Where a screened cable enters a sensor head, a tug must end in the metal of the head and never in the soldered cores. Design the piece that anchors the screen.

- Cable: jacket 4.6 mm across; its copper braid is folded back over the jacket and soldered to this piece. Nine cores, a bundle about 2 mm thick, run on into the head.
- Head: a 6 mm bore with 7 mm of length free for the piece. Distances count from the bore's inner end, where the cores leave.
- Anchor: an M2 set screw from the side, with its axis at 1.3 mm. Its dog point is 1 mm across and 0.6 mm long, and ends 2.55 mm from the bore's axis.
- Pull: 20 N along the cable.
- The piece may be turned to any angle when it is fitted.
- Yearly need: 300.

Braid has to be soldered to it, so I choose brass, turned from bar. The outside is 5.95 mm for an easy fit in the 6 mm bore, and the length is the full 7 mm.

The outer 4.5 mm is a barrel bored to 5.2 mm. Round the 4.6 mm jacket that leaves 0.3 mm a side for folded braid and solder. The inner 2.5 mm is a collar with a 3 mm hole: the cores pass, the jacket can't. A countersink to 4 mm takes away the edge that the cores would bend over.

The screw's point stands in a groove that runs all round, so the angle doesn't matter. The groove is 1.2 mm wide for the 1 mm point, and 5.1 mm across at its bottom, where the point ends. It is 0.425 mm deep, so 20 N presses on its side with 20/(1 × 0.425) = 47 MPa, which brass carries easily.

CAD program (OpenSCAD, mm):

```openscad
// Cable ferrule.

$fn = 96;

EDGE = 0.2;  // broken edges
FERRULE_D = 5.95;
BARREL_BORE = 5.2;
BARREL_L = 4.5;
BARREL_EDGE = 0.1;
COLLAR_BORE = 3;
COLLAR_L = 2.5;
COLLAR_SINK_D = 4;  // the cores leave the collar over a chamfer
NECK_D = 5.1;  // the groove
NECK_L = 1.2;
NECK_Z = 1.3;
FERRULE_L = COLLAR_L + BARREL_L;

module ferrule() {
    rotate_extrude()
        polygon([
            // outside, from the collar up
            [COLLAR_SINK_D / 2, 0],
            [FERRULE_D / 2 - EDGE, 0],
            [FERRULE_D / 2, EDGE],
            [FERRULE_D / 2, NECK_Z - NECK_L / 2],
            [NECK_D / 2, NECK_Z - NECK_L / 2],
            [NECK_D / 2, NECK_Z + NECK_L / 2],
            [FERRULE_D / 2, NECK_Z + NECK_L / 2],
            [FERRULE_D / 2, FERRULE_L - BARREL_EDGE],
            [FERRULE_D / 2 - BARREL_EDGE, FERRULE_L],
            // bore, from the barrel down
            [BARREL_BORE / 2, FERRULE_L],
            [BARREL_BORE / 2, COLLAR_L],
            [COLLAR_BORE / 2, COLLAR_L],
            [COLLAR_BORE / 2, (COLLAR_SINK_D - COLLAR_BORE) / 2]
        ]);
}

ferrule();
```
